We need the flexing member of a small air pump that runs at 6,000 strokes a minute, about two hours a day.

Its centre is clamped between a rod head and a steel plate, both 8 mm in diameter. A boss on the rod, 3.4 mm in diameter and 0.65 mm high, passes through it and is the hard stop for the plate. The rim lies in a recess 17.3 mm in diameter and 0.65 mm deep, under a flat plate; inside 14.4 mm it is free on both sides. The centre moves 0.75 mm each way and tilts by 4.4°. Pressure reaches 0.3 bar, with water and ethanol vapour in the air. The rod's crank journal, which turns just below, is greased. Make it for 30,000 pumps a year.

EPDM withstands water and ethanol vapour and bears flexing. It swells in mineral oil and grease, so the journal needs PFPE grease. Compression moulding gives the shape in one step, with the parting at the rim.

The sheet is 0.8 mm thick where it is clamped, and 0.77 mm on the slopes of its fold. Both clamps close to 0.65 mm on hard stops, so rim and centre are squeezed by 19% however tight the screws are. The rim is 17 mm in diameter, which leaves 0.15 mm all round in the recess and a sealing band 1.3 mm wide.

One shallow fold, 0.4 mm deep, fills the free ring from 4.3 to 7.0 mm radius. Its two slopes measure 2.82 mm against 2.70 mm straight across. At 0.75 mm of travel the path is 2.80 mm, so the stroke mostly unrolls the fold instead of stretching the rubber. The hole is 3.4 mm, to fit the boss.

Two hours a day is 720,000 strokes, so life is to be tested.

The model, in FreeCAD:

```python
"""Diaphragm."""

import FreeCAD as App
import Part
from FreeCAD import Vector

CHAMBER_Z = 10.5
DIAPHRAGM_D = 17
DIAPHRAGM_T = 0.8
FREE_D = 14.4
CLAMP_D = 8
ROD_TOP = 9.85
ROD_BOSS = (3.4, CHAMBER_Z - ROD_TOP)  # the clamp plate lands on this


def turned(*profile):
    """A profile of (radius, height) about Z."""
    points = [Vector(r, 0, z) for r, z in profile]
    face = Part.Face(Part.makePolygon(points + points[:1]))
    return face.revolve(Vector(0, 0, 0), Vector(0, 0, 1), 360)


hub, rim = CLAMP_D / 2 + 0.3, FREE_D / 2 - 0.2
face = [(ROD_BOSS[0] / 2, 0), (hub, 0), ((hub + rim) / 2, -0.4), (rim, 0), (DIAPHRAGM_D / 2, 0)]  # one fold rolls with the stroke
diaphragm = turned(*face, *[(r, z + DIAPHRAGM_T) for r, z in face[::-1]])

result = diaphragm
Part.show(result)
```
